- Carries two rods on one crank of a sewing machine: the needle's link and the thread take-up lever.
- Datum: the crank's front face and the main shaft's axis.
- The crank has an 8 mm socket, 9.5 mm deep, at 12.5 mm radius, close to its 15 mm shaft bore. An M5 screw enters the socket 5 mm behind the face, square to the radius, from the side that leads in turning.
- The take-up lever's ball bearing is centred on the socket, 0.6 to 5.6 mm in front of the face.
- The needle link's bearing is at 18 mm radius, 30 degrees ahead in the direction of turning (clockwise, seen from the front), 9.5 to 14.5 mm in front.
- Both bearings are 8 x 16 x 5 mm, as wide as their rods; the inner rings are 10.6 mm across and sit tight.
- 2,500 turns a minute. The needle bar's inertia gives 0.076 kg x 1,680 m/s² = 130 N at the link, reversing each turn.
- 2,000 a year.

Two journals 9.5 mm apart must keep their angle to the crank for the life of the machine. One piece does that best: a web with a pin on each side, milled from 42CrMo4 and ground on shank and seats. Both rods run on ball bearings, so nothing slides on the pins, and the steel stays tough instead of being hardened.

Between the rods there is 3.9 mm. The web takes 2.9 mm of it, and a 10 mm shoulder on each side takes 0.5 mm. The shoulders touch only the inner rings and hold the web off the moving rods. In the web the load gives 130 N x 4.45 mm / (11 x 2.9²/6) = 38 N/mm², low for a reversing load.

The seats are 8.006 mm thick. The shank beyond is 7.96 mm, so the take-up bearing slides along it and is pressed only over its own seat. A flat 1 mm deep under the M5 screw sets the needle pin's angle.

The part in OpenSCAD (millimetres):

```openscad
// Crank pin. Two pins on one web: the take-up's on z, with the shank that goes into the crank, and the needle link's toward +x.
// z = 0 is the web's front face, 9 mm in front of the crank's; z runs toward the crank, on the socket's axis.

$fn = 96;

PLAY = 0.04;  // comes off a shaft that runs or slides in its bore
SHIM = 0.5;
SMALL_D = 8;
ARM_SHAFT = [0, 360];
CRANK_ANGLE = 290;  // past the needle's top dead centre; the handwheel's top turns toward the operator
CRANK_R = 18;
CRANK_SOCKET = 9.5;
WEB_X = 118.5;
LEVER_X = 121.9;
CRANK_X = 127.5;
PIN_BEARING_WIDTH = 5;
PIN_SHOULDER = 10;
PIN_SEAT_D = SMALL_D + 0.006;  // k5
PIN_FLAT = [1, 6];  // the flat, by depth and length, sets the angle of the crank pin
TAKE_UP_R = 12.5;
TAKE_UP_LAG = 30;
PIN_WEB = LEVER_X - SHIM - WEB_X;
PIN_LEAD = 0.3;
CRANK_PIN_SCREW = [5, 5, 90];

function polar(radius, angle, centre = [0, 0]) = centre + radius * [cos(angle), sin(angle)];

// A crank pin, angle degrees past its top.
function throw(centre, radius, angle) = polar(radius, angle + 90, centre);

function heading(a, b) = atan2(b[1] - a[1], b[0] - a[0]);

NEEDLE_PIN = throw(ARM_SHAFT, CRANK_R, CRANK_ANGLE);
TAKE_UP_PIN = throw(ARM_SHAFT, TAKE_UP_R, CRANK_ANGLE - TAKE_UP_LAG);
PIN_SPAN = norm(NEEDLE_PIN - TAKE_UP_PIN);
PIN_FLAT_ANGLE = heading(ARM_SHAFT, TAKE_UP_PIN) + CRANK_PIN_SCREW[2] - heading(TAKE_UP_PIN, NEEDLE_PIN);

seat = LEVER_X - WEB_X;
depth = PIN_FLAT[0];
length = PIN_FLAT[1];
screw = CRANK_X + CRANK_PIN_SCREW[1] - WEB_X;
shank_end = CRANK_X + CRANK_SOCKET - WEB_X;
root = PIN_WEB / 2;  // both pins start in the middle of the web

module slot(a, b, width) {
    hull()
        for (p = [a, b])
            translate(p) circle(d = width);
}

// A bar along z with a chamfered far end.
module bar(d, start, end, edge) {
    r = d / 2;
    rotate_extrude()
        polygon([[0, start], [r, start], [r, end - edge], [r - edge, end], [0, end]]);
}

module take_up_pin() {
    translate([0, 0, root]) {
        cylinder(d = PIN_SHOULDER, h = seat - root);
        cylinder(d = PIN_SEAT_D, h = seat + PIN_BEARING_WIDTH - root);
    }
    bar(SMALL_D - PLAY, root, shank_end, PIN_LEAD);
}

// The k5 seat of a ball bearing's inner ring, standing on its shoulder.
module needle_pin() {
    translate([PIN_SPAN, 0, 0])
        mirror([0, 0, 1]) {
            translate([0, 0, -root]) cylinder(d = PIN_SHOULDER, h = root + SHIM);
            bar(PIN_SEAT_D, -root, SHIM + PIN_BEARING_WIDTH, PIN_LEAD);
        }
}

difference() {
    union() {
        linear_extrude(PIN_WEB) slot([0, 0], [PIN_SPAN, 0], 11);
        take_up_pin();
        needle_pin();
    }
    rotate([0, 0, PIN_FLAT_ANGLE])
        translate([(SMALL_D - PLAY) / 2 - depth, -SMALL_D, screw - length / 2])
            cube([SMALL_D, 2 * SMALL_D, length]);
}
```
